- Two of these guide the outer edges of battery packs sliding into a steel case, one at each side; 8,000 a year.
- Datum: middle of the case's lower front edge; x to the right, y back, z up. The right side is given, the left is its mirror image.
- The pack's edge runs at x 204.5. Its deck lies from z 5.5 to 7.5 on a foot at x 184, 2 wide.
- Under the deck a screw head, 5.5 wide, hangs down to z 3.1 at x 192; it slides in from the front as far as y 191. The left pack alone also has a boss, 6.4 wide, at x -187.5, down to z 2.5.
- The door jamb's inner edge is at x 205.5; the pack must not catch on it.
- Beyond x 207.5 the space belongs to rack screws.
- Floor top z 1.2. Flush M3 screws come up at x 198.5, y 55 and 280.
- Free length: y 38 (door flange) to 294 (bulkhead).
- Worst load: the case stands on its side and a 7.5 kg pack rests on the rail, 75 N.

An angle does this: one leg on the floor, one upright beside the pack. The upright's face is at x 205.5, flush with the jamb, so the pack has 1 mm of play and no edge to meet. It rises to z 15, well past the deck's edge.

The floor leg is 14 mm wide and ends at x 192.7, clear of the pack's foot and 2 mm from the left pack's boss. Its two drawn M3 collars stand 2.3 mm above the floor, and the deck passes at 4.3 mm. The screw head under the deck passes 0.7 mm above the leg. It hangs lower than the collars' tops, but runs 1.65 mm beside the front one, or 0.65 mm when the pack lies against the rail.

Strength is no issue in 1.2 mm galvanised steel. If the 75 N acted at the very top, 12.6 mm above the bend, the stress over 251 mm of length would be 6 x 75 x 12.6 / (251 x 1.2²) = 16 MPa.

I make both ends alike about y 167.5. Turned half round, the same piece fits the left side, and 8,000 identical pieces justify a die that pierces, draws and blanks, with one bend after it. A 4 mm hole in the middle locates the strip in the die.

The model, in CadQuery:

```python
"""Guide rail."""

import cadquery as cq

WIDTH = 433
SIDE = WIDTH / 2
T = 1.2
BEND_R = 1.2
CORNER = BEND_R + T
DIVIDER_SCREW_Y = (55, 167.5, 280)
FLANGE = 14
M3 = 3
M4 = 4
COLLAR_H = 1.1
BAY_Y = 42
JAMB = 11
BAY_EDGE = SIDE - JAMB
GUIDE_H = 15
GUIDE_SCREW_X = 198.5

GUIDE_FOOT = [(GUIDE_SCREW_X, y) for y in DIVIDER_SCREW_Y[::2]]

end, heel = 2 * DIVIDER_SCREW_Y[1] - BAY_Y, BAY_EDGE + T
middle = (BAY_Y + end) / 2

# A bent strip, drawn in (x, z) and extruded toward the front.
rail = (
    cq.Workplane("XZ", origin=(0, end, 0))
    .polyline([
        (heel - FLANGE, T),
        (heel, T),
        (heel, GUIDE_H),
        (BAY_EDGE, GUIDE_H),
        (BAY_EDGE, 2 * T),
        (heel - FLANGE, 2 * T),
    ])
    .close()
    .extrude(end - BAY_Y)
)
rail = rail.edges("|Y").edges(cq.selectors.NearestToPointSelector((BAY_EDGE, middle, 2 * T))).fillet(BEND_R)
rail = rail.edges("|Y").edges(cq.selectors.NearestToPointSelector((heel, middle, T))).fillet(CORNER)

# Drawn collars, tapped M3
foot = cq.Workplane("XY", origin=(0, 0, T))
rail = rail.union(foot.pushPoints(GUIDE_FOOT).circle((M3 + T) / 2).extrude(T + COLLAR_H))
rail = rail.cut(foot.pushPoints(GUIDE_FOOT).circle(M3 / 2).extrude(T + COLLAR_H))
rail = rail.cut(foot.center(GUIDE_SCREW_X, DIVIDER_SCREW_Y[1]).circle(M4 / 2).extrude(T))  # for the die's pilot

result = rail
```
